A paddy robot's right wheel drive rides on this swinging arm. 50 a year.

Datum: wheel axis at the outboard face; u aft, v up, w inboard.
- Gearmotor, 42 mm, passes through along w; its flange has four M4 on a 60 mm circle, at 45 degrees to u, and a 47 x 1.5 O-ring.
- Motor cover on the inboard face, w 50: M4 at u -21.5 and 76.5, v ±23.5; 3 mm O-ring inside them.
- Pivot at u 168, v 0: 10 mm shoulder screw from outboard, in a bush 14 mm outside and 19.5 long, of which a 1.5 mm collar lies on the inboard face.
- Cross beam, 20 mm square, enters from inboard at u 170, v 22; an M4 screw along u holds it at w 29.
- Vent, M6, from the top into the motor space at u -5, w 17.
- Hatch on top, behind the motor space: 2.9 mm tapping screws at u 50 and 148, w 7 and 43.
- Spring, 18 mm across, on an M5 pin at w 34, v -46 and u -10, 0 or 10; up to 220 N.
- Rubber stops: at u 72, v -29, w 14 when drooped; 56 mm behind the pivot and 15 mm below it, at w 8, when the arm is raised to 53 degrees above level.
- Wheel torque 12 N m peak.
- Motor space IP67; the rest must drain.
- Printer bed 300 mm.

So many interfaces in one body suit a print, and at about 261 mm long it fits the bed. ASA stands sun and water. The outboard face lies on the bed, which gives the drive's O-ring a smooth seat. The cover's seat and its groove, 4 x 2.25 mm, are milled, squeezing the 3 mm ring by 25%. The bush's seat is reamed, and paint closes the pores.

The outboard wall is 12 mm thick round the motor, to hold 10 mm deep insert holes. Behind the gearbox the arm is a trough with walls of 3 to 5 mm, open on top and drained by a 4 mm hole.

The droop stop would strike that thin floor, so a rib 3 mm thick and 20 high stands above it, with a limber hole for water. A heel behind the pivot lands on the upper stop.

Two 6 mm cheeks, 20 mm apart, straddle the spring and hold its pin in any of three pairs of holes. At 220 N the pin bears with 220 / (2 x 5 x 6) = 3.7 MPa.

CAD program (CadQuery, mm):

```python
"""Right arm. x is u and z is v; y runs outboard from the robot's middle plane, so y = 257 - w."""

from math import cos, radians, sin
import cadquery as cq

SIDES = LEFT, RIGHT = -1, 1
FORE, DOWN = (-1, 0, 0), (0, 0, -1)
INBOARD, OUTBOARD = (0, -1, 0), (0, 1, 0)
CLEAR = {2.2: 2.6, 2.9: 3.3, 3: 3.4, 4: 4.5, 4.2: 4.6, 5: 5.5, 6: 6.6}  # clearance holes
PILOT = {2.2: 1.8, 2.9: 2.3, 4.2: 3.4}  # for tapping screws
INSERT = {4: 5.6, 6: 8}  # holes for heat-set inserts, whose knurls are 6.3 and 8.7 across
DECK_Z = 105
RAIL = 20
RAIL_TOP = DECK_Z + RAIL
MOTOR_BORE = 42.6
FLANGE_PCD = 60
SEAT_FLOOR = 12
WHEEL_PHASE = {LEFT: 6.5, RIGHT: 28}
LUG_R = 205
LUGS = 16
AXLE_Z = LUG_R * cos(radians(180 / LUGS - WHEEL_PHASE[LEFT]))  # the left wheel's lowest lug stands on the floor
ARM_TILT, ARM_L, SWING_RANGE = 20, 168, (-12, 33)
ARM_IN, ARM_OUT, ARM_TOP, ARM_UNDER, ARM_NOSE, ARM_TAIL = 207, 257, 35, 29, -42, 186
PIVOT_Z = AXLE_Z - ARM_L * sin(radians(ARM_TILT))
BEAM = 20
BEAM_U = 170
BEAM_V = 22
BEAM_Y = 247
BEAM_SCREW_Y = 228
COVER_U = (-27, 82)
COVER_WALL = 2.4
COVER_INSET = 5.5
COVER_SCREWS = [(u, s * (ARM_UNDER - COVER_INSET)) for u in (COVER_U[0] + COVER_INSET, COVER_U[1] - COVER_INSET) for s in SIDES]
ARM_RIM = 5
SEAL_GROOVE_W = 4
COVER_GROOVE_H = 2.25
COVER_RING_R = 24.5
TROUGH_U = (46, 152)
ARM_WALL = 3
VENT_AT = (-5, 240)
HATCH_SCREWS = [(u, y) for u in (TROUGH_U[0] + 4, TROUGH_U[1] - 4) for y in (ARM_IN + ARM_WALL + 4, ARM_OUT - ARM_WALL - 4)]
PIN_L = 20
BUSH_D = 14
BUSH_COLLAR_T = 1.5
BUSH_PLAY = 0.25
BUSH_L = PIN_L - 2 * BUSH_PLAY
PAD_T = 3
DROOP_U = 72
DROOP_RIB_T, DROOP_RIB_H, LIMBER, LIMBER_Y = 3, 20, 4, 225  # a rib across each arm takes the droop stop's blow; its limber hole lets the water run aft
HEEL_W = 16
RISE_LEVER = 56
RISE_LIP = 4
SPRING_Y = 223
SPRING_PIN = (0, -46)
CHEEK_T = 6
CHEEK_R = 7
SPRING_STEP = 10  # three holes set the pull: the front one for deep water or soft mud, the rear one for shallow water


def tilted(a, b, angle):
    """(x, z) of a point in a frame that is turned about y."""
    return a * cos(radians(angle)) + b * sin(radians(angle)), b * cos(radians(angle)) - a * sin(radians(angle))


def boss(point, way, d, length):
    return cq.Workplane(cq.Plane(origin=point, normal=way)).circle(d / 2).extrude(length)


def bore(point, way, d, depth, lead=0):
    tool = boss(point, way, d, depth)
    if lead:
        cone = cq.Solid.makeCone(d / 2 + lead, d / 2, lead, cq.Vector(*point), cq.Vector(*way))
        tool = tool.union(cq.Workplane(obj=cone))
    return tool


def block(xs, ys, zs):
    return cq.Workplane("XY", origin=(min(xs), min(ys), min(zs))).box(*(abs(b - a) for a, b in (xs, ys, zs)), centered=False)


def side_view(y):
    """Workplane in x and z at y; a negative extrusion runs outboard."""
    return cq.Workplane("XZ", origin=(0, y, 0))


def side_prism(points, y0, y1, radius=0):
    """A side view (x, z), extruded from y0 to y1."""
    prism = side_view(y0).polyline(points).close().extrude(y0 - y1)
    return prism.edges("|Y").fillet(radius) if radius else prism


RAISED = ARM_TILT + SWING_RANGE[1]
RISE_Z = RAIL_TOP + RISE_LIP

arm = side_prism([(ARM_NOSE, ARM_TOP), (ARM_NOSE, -ARM_UNDER), (COVER_U[1], -ARM_UNDER), (ARM_L + 2, -21), (ARM_TAIL, -9), (ARM_TAIL, ARM_TOP)], ARM_IN, ARM_OUT, 2.5)
arm = arm.cut(side_prism([(TROUGH_U[0], ARM_TOP), (TROUGH_U[0], ARM_WALL - ARM_UNDER), (COVER_U[1], ARM_WALL - ARM_UNDER), (TROUGH_U[1], -19.5), (TROUGH_U[1], ARM_TOP)], ARM_IN + ARM_WALL, ARM_OUT - ARM_WALL))
arm = arm.union(block((TROUGH_U[0], COVER_U[1] + 2), (ARM_IN, ARM_IN + ARM_RIM), (ARM_WALL - ARM_UNDER, ARM_UNDER)))

rib, floor = (DROOP_U - DROOP_RIB_T / 2, DROOP_U + DROOP_RIB_T / 2), ARM_WALL - ARM_UNDER
arm = arm.union(block(rib, (ARM_IN + ARM_RIM, ARM_OUT - ARM_WALL), (floor, floor + DROOP_RIB_H)))
arm = arm.cut(block(rib, (LIMBER_Y - LIMBER / 2, LIMBER_Y + LIMBER / 2), (floor, floor + LIMBER)))

hatch = cq.Workplane("XY", origin=(0, 0, ARM_TOP)).pushPoints(HATCH_SCREWS)
arm = arm.union(hatch.rect(8, 8).extrude(-14))
arm = arm.cut(cq.Workplane("XY", origin=(0, 0, ARM_TOP)).pushPoints(HATCH_SCREWS).circle(PILOT[2.9] / 2).extrude(-10))

# round the gearbox
room_y = (ARM_IN + ARM_RIM, ARM_OUT - SEAT_FLOOR)
room = block((COVER_U[0] + COVER_WALL, TROUGH_U[0] - ARM_WALL), room_y, (COVER_WALL - ARM_UNDER, ARM_UNDER - COVER_WALL))
posts = side_view(room_y[0]).pushPoints(COVER_SCREWS).rect(12, 12).extrude(room_y[0] - room_y[1]).edges("|Y").fillet(2)
arm = arm.cut(room.cut(posts))
arm = arm.cut(bore((0, ARM_IN, 0), OUTBOARD, MOTOR_BORE, ARM_RIM))
arm = arm.cut(block((0, TROUGH_U[0] - ARM_WALL), (ARM_IN, ARM_IN + ARM_RIM), (-MOTOR_BORE / 2, MOTOR_BORE / 2)))

# the seal groove runs round the motor and inside the cover's screws
outer_d, inner_d = 2 * COVER_RING_R + SEAL_GROOVE_W, 2 * COVER_RING_R - SEAL_GROOVE_W
groove = (
    side_view(ARM_IN)
    .center(sum(COVER_U) / 2, 0)
    .slot2D(sum(COVER_U) + outer_d, outer_d)
    .slot2D(sum(COVER_U) + inner_d, inner_d)
    .extrude(-COVER_GROOVE_H)
)
arm = arm.cut(groove)
arm = arm.cut(block((FLANGE_PCD / 2, TROUGH_U[0] - ARM_WALL), (ARM_IN + ARM_RIM, ARM_OUT - 5), (COVER_WALL - ARM_UNDER, ARM_UNDER - COVER_WALL)))
arm = arm.cut(block((ARM_NOSE + ARM_WALL, COVER_U[0] - 1), (ARM_IN + ARM_WALL, ARM_OUT - ARM_WALL), (-ARM_UNDER, ARM_TOP - ARM_WALL)))  # open below
arm = arm.union(boss((*VENT_AT, ARM_TOP), DOWN, 14, 12))
arm = arm.union(side_view(ARM_IN + COVER_GROOVE_H).pushPoints(COVER_SCREWS).circle(10 / 2).extrude(-11))
arm = arm.cut(side_view(ARM_IN).pushPoints(COVER_SCREWS).circle(INSERT[4] / 2).extrude(-11))

landing = RISE_Z + PAD_T - PIVOT_Z
heel = [tilted(x, z, -RAISED) for x, z in ((2, landing), (RISE_LEVER + 9, landing), (RISE_LEVER + 9, landing + 8))]
arm = arm.union(side_prism([(ARM_L + u, v) for u, v in heel] + [(ARM_TAIL - 8, ARM_TOP)], ARM_OUT - HEEL_W, ARM_OUT, 2.5))

u, v = SPRING_PIN
for y in (ARM_IN, 2 * SPRING_Y - ARM_IN - CHEEK_T):
    cheek = side_prism([(u - SPRING_STEP - 14, -ARM_UNDER), (u - SPRING_STEP - 5, v - CHEEK_R), (u + SPRING_STEP + 5, v - CHEEK_R), (TROUGH_U[0], -ARM_UNDER)], y, y + CHEEK_T)  # its toe ends under the bulkhead
    holes = side_view(y).pushPoints([(u + k * SPRING_STEP, v) for k in (-1, 0, 1)]).circle(CLEAR[5] / 2).extrude(-CHEEK_T)
    arm = arm.union(cheek).cut(holes)

# Bore and insert holes for a drive cartridge, whose O-ring seals on the smooth face that lay on the printer's bed
arm = arm.cut(bore((0, ARM_OUT, 0), INBOARD, MOTOR_BORE, SEAT_FLOOR, 0.4))
arm = arm.cut(side_view(ARM_OUT).polarArray(FLANGE_PCD / 2, 45, 360, 4).circle(INSERT[4] / 2).extrude(10))

arm = arm.cut(bore((*VENT_AT, ARM_TOP), DOWN, INSERT[6], 11))
arm = arm.cut(bore((*VENT_AT, ARM_TOP), DOWN, 3, 20))
arm = arm.cut(bore((ARM_L, ARM_IN, 0), OUTBOARD, BUSH_D, BUSH_L, 0.5))
arm = arm.cut(bore((ARM_L, ARM_OUT, 0), INBOARD, 17, ARM_OUT - ARM_IN - BUSH_L + BUSH_COLLAR_T + 0.6, 0.5))

half = BEAM / 2 + 0.15
arm = arm.cut(block((BEAM_U - half, BEAM_U + half), (ARM_IN, BEAM_Y), (BEAM_V - half, BEAM_V + half)))
mouth = cq.selectors.BoxSelector(
    (BEAM_U - half - 1, ARM_IN - 1, BEAM_V - half - 1),
    (BEAM_U + half + 1, ARM_IN + 1, BEAM_V + half + 1),
)
arm = arm.edges(mouth).chamfer(0.6)
arm = arm.cut(bore((ARM_TAIL, BEAM_SCREW_Y, BEAM_V), FORE, CLEAR[4], ARM_TAIL - TROUGH_U[1]))
arm = arm.cut(bore((TROUGH_U[1] - 4, BEAM_SCREW_Y, 0), DOWN, 4, ARM_UNDER))  # drain

result = arm
```
